Design the holder that puts a pleated filter in front of a robot's inlet fan. Site staff change the filter by hand, without tools.

Datum: centre of the fan's outer face.
- Fan: 120 mm square, 116 mm bore, four M4 screws on a 105 mm square, driven from the filter side. Its blades lie open toward the filter, 1.5 mm behind the outer face, and opening the door does not stop them.
- Filter: 162 x 120 x 20 mm, with a 6 mm frame. A foam band, 3 mm thick and 5 mm wide, runs round its inner edge and should be squeezed by about a quarter.
- A door with inlet slots closes the space 48 mm out from the datum.
- A tank holder starts 85 mm above the datum.
- Flow 40 m³/h; suction up to 200 Pa if the filter clogs, which presses it inward with about 4 N. Indoor dust.
- 50 a year.

The filter is wider than the fan. If it lay flat on the fan's face, the 116 mm bore would draw through less than two thirds of the pleats. The box therefore holds it 20 mm off the floor, so that air can spread behind it. Six short ribs at the two ends set that distance; with 4 N on the filter they can be small.

The inside measures 166.5 x 124.5 mm. This leaves 2.25 mm round the filter and squeezes the 3 mm foam by a quarter. A 1.2 mm chamfer at the mouth leads the foam in.

The box is 36 mm deep, so the filter stands 8 mm proud for fingers and still clears the door. Walls are 2.5 mm, and the floor is 4 mm under the fan screws. Ribs and a close-fitting mouth in one piece suit printing in nylon powder, with no tool to make.

The box alone would not protect the hand that changes the filter: with the filter out, the 116 mm bore is open, and the blades may be running 5.5 mm below the floor's inner face. A bought steel wire finger guard for a 120 mm fan therefore lies on the floor, with its eyes on the same 105 mm square under the four screw heads. It stays in place when the filter is changed, and comes off only with a tool. The 20 mm behind the filter has room for it. M4 x 40 screws are long enough: guard 2, floor 4, fan 25, gasket 2, panel 3 and nut 2 make 38 mm.

The part in OpenSCAD (millimetres):

```openscad
// Filter box.

$fn = 192;

FAN_HOLES = 105;
FAN_BORE = 116;
FILTER = [162, 120, 20];
FILTER_SEAT = 24;
FILTER_BOX = 36;
PRINT_WALL = 2.5;
FAN_FLANGE = 4;
FILTER_GAP = 2.25;
CLEAR_M4 = 4.5;
SIDES = [-1, 1];

CHAMFER = 1.2;
RIB = [8, 2];
RIB_PITCH = 40;
eps = 0.01;

// The four corners of a rectangle about x, y.
function grid(wide, deep, x = 0, y = 0) =
    [for (j = SIDES, i = SIDES) [x + i * wide / 2, y + j * deep / 2]];

// Feature: holes square to the floor, so far to each side of it.
module holes(d, spots, reach = 10) {
    for (spot = spots)
        translate(spot)
            cylinder(d = d, h = 2 * reach, center = true);
}

FAN_SPOTS = grid(FAN_HOLES, FAN_HOLES);

wide = FILTER[0] + 2 * FILTER_GAP;
high = FILTER[1] + 2 * FILTER_GAP;

module shell() {
    linear_extrude(FILTER_BOX)
        offset(r = PRINT_WALL)
            square([wide, high], center = true);
}

module pocket() {
    translate([-wide / 2, -high / 2, FAN_FLANGE])
        cube([wide, high, FILTER_BOX - FAN_FLANGE + eps]);

    // chamfer around the mouth
    rise = CHAMFER + eps;
    translate([0, 0, FILTER_BOX - CHAMFER])
        linear_extrude(rise, scale = [1 + 2 * rise / wide, 1 + 2 * rise / high])
            square([wide, high], center = true);
}

// ribs that the filter stops on
module ribs() {
    for (side = [0, 1], y = [-RIB_PITCH, 0, RIB_PITCH])
        mirror([side, 0, 0])
            translate([wide / 2 - RIB[0], y - RIB[1] / 2, FAN_FLANGE - eps])
                cube([RIB[0] + eps, RIB[1], FILTER_SEAT - FAN_FLANGE + eps]);
}

difference() {
    union() {
        difference() {
            shell();
            pocket();
        }
        ribs();
    }
    holes(FAN_BORE, [[0, 0]]);
    holes(CLEAR_M4, FAN_SPOTS);  // the fan's screws also hold the wire finger guard, on the floor's inner face
}
```
